Behind the brush roller of a floor robot, grit flies out backward and air leaks in. Close that gap down to the floor with something that gives way on rugs.

Coordinates: y forward from the robot's centre, heights from the floor, x from the centre line. The suction mouth runs from x −88.5 to 84 and its rear edge is at y −54.5. In the plate round it, a bed with its floor at height 6.1 runs 3.6 mm back from that edge. Another plate closes the bed from above at 7.0, except between x −42.7 and 42.7. There a slot in that plate leaves the bed open, and only the foot of a wall, from y −54.6 to −52.8, stands at 7.0. The roller's axis is at y −34.5, height 17, and its radius is 17. At x ±28.5 a guard wire 1 mm thick crosses fore and aft, with its middle at height 3.9.

It drags over hard floors, door bars and carpet for years, and meets damp and floor cleaner. Yearly quantity: 50,000.

The lip bends at every door bar and must spring back, so it is rubber: EPDM, which stands damp and cleaners, pressed in a simple two-part mould.

A flange 1 mm thick lies in the bed. Its top is at 7.1, so toward both ends the upper plate squeezes it by 0.1 mm and helps the glue. Over the middle 85.4 mm, half its length, the plate is open: the wall there presses only on the lip's root, and the glue alone holds the flange down. A door bar that pushes the lip back pries at that joint, so the glue must cover the whole bed. From the mouth's edge the lip slants forward and down. It is about 1.6 mm thick at the root and 1 mm at the edge, so the bending spreads over its length. The edge stops 0.4 mm above a hard floor, which leaves little gap for air and avoids constant rubbing. The roller passes nearly 4 mm away.

The lip is 171.9 mm long, 0.3 mm short of the mouth at each end. Two slots 1.6 mm wide, up to height 4.7, let the guard wires through with 0.3 mm to spare at the sides and above.

CAD program (FreeCAD, mm):

```python
"""Floor lip."""

import FreeCAD as App
import Part
from FreeCAD import Vector

MOUTH = (-88.5, 84, -54.5, -18)
WIRE_X = 28.5
WIRE_Z = 3.9

LIP = ((-57.9, 6.1), (-54.2, 6.1), (-50.9, 0.4), (-49.8, 0.4), (-52.9, 7.1), (-57.9, 7.1))


def make_floor_lip():
    x0, x1 = MOUTH[0] + 0.3, MOUTH[1] - 0.3
    points = [Vector(x0, y, z) for y, z in LIP]
    profile = Part.Face(Part.makePolygon(points + points[:1]))
    lip = profile.extrude(Vector(x1 - x0, 0, 0))
    slots = [Part.makeBox(1.6, 15, WIRE_Z + 0.8, Vector(x - 0.8, -60, 0)) for x in (WIRE_X, -WIRE_X)]
    return lip.cut(slots).removeSplitter()


result = make_floor_lip()
Part.show(result)
```
